The hot inner half of a pizza oven's drop-down door presses on a rope seal and carries everything else in the door. Take x from the centre, z from the worktop, and y forward from its sealing face. The rope is 364 × 100 mm outside, centred at z = 160. Two panes of 300 × 52 mm sit at the same centre, held by six clips with M3 screws. Round them goes 20 mm fibre board. Hinge arms are fixed by M4 screws at x = ±223, z = 144 and 162, and swing through x = 206 to 220.5 up to z = 135. The handle's M5 screws pass at (±100, 216). A cool skin surrounds the part, 481 mm wide inside, from z = 92.6 to an arched top at 245; three M4 screws join them from below at x = 0 and ±160, y = 13. A hand on the open door pulls on an arm screw with about 50 N. The chamber reaches 450 °C.

A flat sheet would warp in this heat and leak at the rope, so I draw a shallow pan: its walls stiffen the face all round. It is 0.8 mm stainless steel, 474 mm wide and 146 mm high, and 21 mm deep, so the 20 mm board just fills it.

It stays 3.5 mm inside the skin's space. Air can rise there, and the two halves meet in the foot only at three weld nuts, which are exactly as high as that gap.

The window is 288 × 40 mm and so laps each pane by 6 mm. Hinge slots and the holes for arms and handle all lie outside the rope, so they cannot leak. Inside it there are only the window and the clips' screw holes, which their screws close.

The arm holes are 5 mm for M4 and the handle holes 6.5 mm for M5, which gives the hot sheet some freedom to grow. The die trims and pierces it after drawing.

The model, in build123d:

```python
"""Door back. The hot pan, which carries hinges, handle, inner glazing and insulation; its wide holes let it grow.
In this program the sealing face lies at y = 194, not at 0; x and z are as in the brief."""

import functools
import math
from build123d import *

HALF_W = 260
HEIGHT = 280
REAR_Y = -300
HOOD_FRONT = 165
SHOULDER_R = 58
CROWN_REAR_Z, CROWN_REAR_R, CROWN_FRONT_R = 263, 670, 465
RIM_FRONT = 192
M3_CLEAR = 3.4
WELD_NUT_H = 3.5
WELD_NUT_HOLE = 6
LAND_Y = 188
MOUTH_Z = 160
SEAL_PRESSED = 6
DOOR_T, SKIN_T, DOOR_GAP, DOOR_Z, DOOR_SIDE, DOOR_TOP = 0.8, 0.6, WELD_NUT_H, 92, 19, 33
DOOR_IN_Y = LAND_Y + SEAL_PRESSED
PAN_INSET = SKIN_T + DOOR_GAP
DOOR_FOOT_R = 14
PAN_EDGE_R = 3
PAN_DEEP = 21
DOOR_SCREW_Y = 207
DOOR_SCREW_XS = (-160, 0, 160)
DOOR_NOTCH_Y = 231
PANE_W = 300
PANE_H = 52
PANE_LAP = 6
WINDOW_R = 6
TAPE_T = 1.2
PANE_CLIP_X = 95
PANE_CLIP_SCREW = 7
HANDLE_Z = 216
HANDLE_HOLE = 6.5
POST_X = 100
ARM_SCREW_X = 223
ARM_SCREW_ZS = (144, 162)
ARM_SCREW_HOLE = 5
HINGE_SLOT_XS = (206, 220.5)
HINGE_SLOT_TOP = 135
FORE = (0, 1, 0)
RIGHT = (1, 0, 0)


def level(z):
    """The level plane at z, with x and y as its sketch axes."""
    return Plane.XY.offset(z)


def across(y):
    """The upright plane at y, with x and z as its sketch axes."""
    return Plane.XZ.offset(-y)


def seat(point, way):
    """The place of a screw or unit whose bearing face is at point and whose head looks that way."""
    return Location(Plane(point, x_dir=FORE if way[0] else RIGHT, z_dir=way))


def both(points):
    """Points with their mirror images in x."""
    return [(side * p[0], *p[1:]) for p in points for side in (1, -1)]


def discs(points, d):
    """Round holes."""
    with BuildSketch() as holes:
        with Locations(*points):
            Circle(d / 2)
    return holes.sketch


def field(xs, ys, r=0):
    """A rectangle between two x and two y, with corner radius r."""
    with BuildSketch() as outline:
        with Locations((sum(xs) / 2, sum(ys) / 2)):
            Rectangle(abs(xs[1] - xs[0]), abs(ys[1] - ys[0]))
        if r:
            fillet(outline.vertices(), r)
    return outline.sketch


def span(middle, size):
    return middle - size / 2, middle + size / 2


def crown_z(y):
    return CROWN_REAR_Z + (HEIGHT - CROWN_REAR_Z) * (y - REAR_Y) / (RIM_FRONT - REAR_Y)


def crown_r(y):
    share = (y - REAR_Y) / (RIM_FRONT - REAR_Y)
    return 1 / ((1 - share) / CROWN_REAR_R + share / CROWN_FRONT_R)


def arch(inset, foot, foot_r=0, drop=0):
    """The outline seen from the door: inset from the hood's front edge, its crown lower by drop, standing on z = foot."""
    x, r, top = HALF_W - inset, crown_r(HOOD_FRONT) - inset, crown_z(HOOD_FRONT) - inset - drop
    z = top - r + math.sqrt(r * r - x * x)
    with BuildSketch() as outline:
        with BuildLine():
            ThreePointArc((-x, z), (0, top), (x, z))
            Polyline((x, z), (x, foot), (-x, foot), (-x, z))
        make_face()
        fillet(outline.vertices().group_by(Axis.Y)[-1], SHOULDER_R - inset)
        if foot_r:
            fillet(outline.vertices().group_by(Axis.Y)[0], foot_r)
    return outline.sketch


PANE_CLIP_PLACES = [
    seat((0, DOOR_IN_Y + DOOR_T, MOUTH_Z), FORE) * Rot(0, 0, turn) * Pos(x, size / 2 + TAPE_T)
    for turn, size, xs in ((0, PANE_H, (PANE_CLIP_X, -PANE_CLIP_X)), (180, PANE_H, (PANE_CLIP_X, -PANE_CLIP_X)), (90, PANE_W, (0,)), (270, PANE_W, (0,)))
    for x in xs
]
HANDLE_SCREWS = both([(POST_X, HANDLE_Z)])
ARM_SCREWS = both([(ARM_SCREW_X, z) for z in ARM_SCREW_ZS])
PANE_SCREWS = [(p.X, p.Z) for p in ((place * Pos(0, PANE_CLIP_SCREW)).position for place in PANE_CLIP_PLACES)]


def door_outline(inset):
    return arch(DOOR_SIDE + inset, DOOR_Z + inset, DOOR_FOOT_R - inset, DOOR_TOP - DOOR_SIDE)


def window(grow, r):
    """The pane's outline, larger all round by grow."""
    return field(span(0, PANE_W + 2 * grow), span(MOUTH_Z, PANE_H + 2 * grow), r)


@functools.cache
def door_back_form(inset, front):
    """The door's inner pan as a solid, inset from its skin."""
    with BuildPart() as form:
        extrude(across(DOOR_IN_Y + inset) * door_outline(PAN_INSET + inset), amount=front - DOOR_IN_Y - inset, dir=FORE)
        fillet(form.edges().group_by(Axis.Y)[0], PAN_EDGE_R - inset)
    return form.part


def door_foot_openings(d):
    """Seen from below: the holes of the screws that join the door's halves, and the notches that the hinges swing through."""
    with BuildSketch() as openings:
        add(discs([(x, DOOR_SCREW_Y) for x in DOOR_SCREW_XS], d))
        for side in (1, -1):
            add(field([side * x for x in HINGE_SLOT_XS], (DOOR_IN_Y - 5, DOOR_NOTCH_Y)))
    return openings.sketch


with BuildPart() as pan:
    add(door_back_form(0, DOOR_IN_Y + PAN_DEEP))
    add(door_back_form(DOOR_T, DOOR_IN_Y + PAN_DEEP + 1), mode=Mode.SUBTRACT)
    with BuildSketch(across(DOOR_IN_Y)):
        add(window(-PANE_LAP, WINDOW_R))
        add(discs(PANE_SCREWS, M3_CLEAR))
        add(discs(ARM_SCREWS, ARM_SCREW_HOLE))
        add(discs(HANDLE_SCREWS, HANDLE_HOLE))
        for side in (1, -1):
            add(field([side * x for x in HINGE_SLOT_XS], (DOOR_Z, HINGE_SLOT_TOP)))
    extrude(amount=PAN_EDGE_R, both=True, mode=Mode.SUBTRACT)
    extrude(level(DOOR_Z + PAN_INSET) * door_foot_openings(WELD_NUT_HOLE), amount=PAN_EDGE_R, both=True, mode=Mode.SUBTRACT)

result = pan.part
```
